We need the piece that joins a robot joint's output gear to the next link and also shields the cables running through the joint. Take the gear's front face as zero, rearward positive.

The gear is 50 mm across, with twelve M3 clearance holes on a 44 mm circle and M3 threads from 7 to 12 mm. The link pilots on 50 mm and uses eight places. The other four, 90° apart, are for fixing your part with M3 x 12 screws; the link has 2 mm recesses there. A seal carrier with a 28 mm bore presses on, 1.2 mm deep, from zero.

A rotor spins round the cables at 3,030 rpm. Its bore is 21 mm back to 49.6 mm, then 22.6 mm to its end at 52.2 mm. A 16 mm cable bundle must pass. At 56.7 mm an encoder hub seats; it has a 20.2 mm pilot bore from 50.1 to 53.2 mm and an M20 x 0.5 thread behind. Shock torque is 70 N m. Make 1,000 a year, for indoor use.

Flange and tube are one piece, turned from 6061-T6 bar and anodised. The encoder's pilot then runs true to the flange without a joint in a thin tube.

The tube has an 18 mm bore for the 16 mm bundle and is 20.19 mm outside. That leaves a 1.1 mm wall and 0.4 mm to the spinning rotor. It carries only the encoder hub, so the thin wall is enough. Its end has the M20 x 0.5 thread and a square face for the hub.

The flange is 2.6 mm thick. Four pockets, 1.5 mm deep and open at the rim, take the fixing screws. They leave 1.1 mm under each head, and the 3 mm heads stand out 1.5 mm, inside the link's recesses. The screws then reach 12 - 1.1 - 7 = 3.9 mm into the threads.

The shock passes by friction between clamped faces: 70/(0.022 x 0.15 x 8) = 2.7 kN for each link screw, which calls for class 12.9. A short spigot, 28.04 mm across, takes the seal carrier's press fit.

The part in OpenSCAD (millimetres):

```openscad
// Output flange. Its axis is z, which rises rearward; the gear's front face, the brief's zero, is at z = -7.5.

$fn = 96;
eps = 0.01;

BORE_D = 18;
PILOT_PLAY = 0.01;
THREAD_PLAY = 0.05;
PRESS = 0.04;
CLEAR = 3.2;  // M3, ISO 273, fine
OUTPUT_D = 50;
SPLINE_Z = -7.5;
OUTPUT_PCD = 44;  // size 14 interface, M3
OUTPUT_HOLES = 12;
HOLE_CHAMFER = 0.2;
FLANGE_Z = -10.1;
FLANGE_SCREWS = 4;
FLANGE_POCKET_W = 6.6;
FLANGE_POCKET_DEPTH = 1.5;
FLANGE_SPIGOT = 1.2;
TUBE_D = 20.2;
TUBE_STEP_Z = 44.8;
TUBE_THREAD_D = 20;
TUBE_END_Z = 49.2;
CAM_SEAL_D = 28;
CAM_SEAL_Z = SPLINE_Z + FLANGE_SPIGOT;

// Corners of the half section: [diameter, station, chamfer]
FLANGE_OUTSIDE = [
    [OUTPUT_D, FLANGE_Z, 0.4],
    [OUTPUT_D, SPLINE_Z, 0.1],
    [CAM_SEAL_D + PRESS, SPLINE_Z],
    [CAM_SEAL_D + PRESS, CAM_SEAL_Z, 0.2],
    [TUBE_D - PILOT_PLAY, CAM_SEAL_Z, 0.3],
    [TUBE_D - PILOT_PLAY, TUBE_STEP_Z - 0.3],
    [TUBE_THREAD_D - THREAD_PLAY, TUBE_STEP_Z],
    [TUBE_THREAD_D - THREAD_PLAY, TUBE_END_Z, 0.4]
];
FLANGE_INSIDE = [[BORE_D, TUBE_END_Z], [BORE_D, FLANGE_Z, 0.3]];

// The (radius, station) corners of a turned shape with its chamfers.
function chamfered(rows) =
    let (n = len(rows), points = [for (row = rows) [row[0] / 2, row[1]]])
    [for (k = [0 : n - 1])
        let (p = points[k], near = [points[(k + n - 1) % n], points[(k + 1) % n]])
        each (len(rows[k]) > 2
            ? [for (q = near) p + (q - p) / norm(q - p) * rows[k][2]]
            : [p])];

module half_section(outside, inside) {
    polygon(chamfered(concat(outside, inside)));
}

// Round-ended pockets on a bolt circle that run out through the rim.
module open_pockets(pcd, count, width) {
    for (k = [0 : count - 1])
        rotate(360 * k / count)
            translate([pcd / 2, 0]) {
                circle(d = width);
                translate([0, -width / 2]) square([width + 4, width]);
            }
}

module bolt_circle(pcd, count, d) {
    for (k = [0 : count - 1])
        rotate(360 * k / count)
            translate([pcd / 2, 0]) circle(d = d);
}

OPEN_HOLE_ANGLES = [for (k = [0 : OUTPUT_HOLES - 1])
    if (k % (OUTPUT_HOLES / FLANGE_SCREWS) != 0) 360 * k / OUTPUT_HOLES];

module flange() {
    difference() {
        rotate_extrude($fn = 192) half_section(FLANGE_OUTSIDE, FLANGE_INSIDE);

        translate([0, 0, FLANGE_Z - eps])
            linear_extrude(FLANGE_POCKET_DEPTH + eps)
                open_pockets(OUTPUT_PCD, FLANGE_SCREWS, FLANGE_POCKET_W);

        translate([0, 0, FLANGE_Z - eps])
            linear_extrude(SPLINE_Z - FLANGE_Z + 2 * eps)
                bolt_circle(OUTPUT_PCD, OUTPUT_HOLES, CLEAR);

        for (angle = OPEN_HOLE_ANGLES)
            rotate(angle)
                translate([OUTPUT_PCD / 2, 0, FLANGE_Z - eps])
                    cylinder(h = HOLE_CHAMFER + 2 * eps,
                             r1 = CLEAR / 2 + HOLE_CHAMFER + eps,
                             r2 = CLEAR / 2 - eps);
    }
}

flange();
```
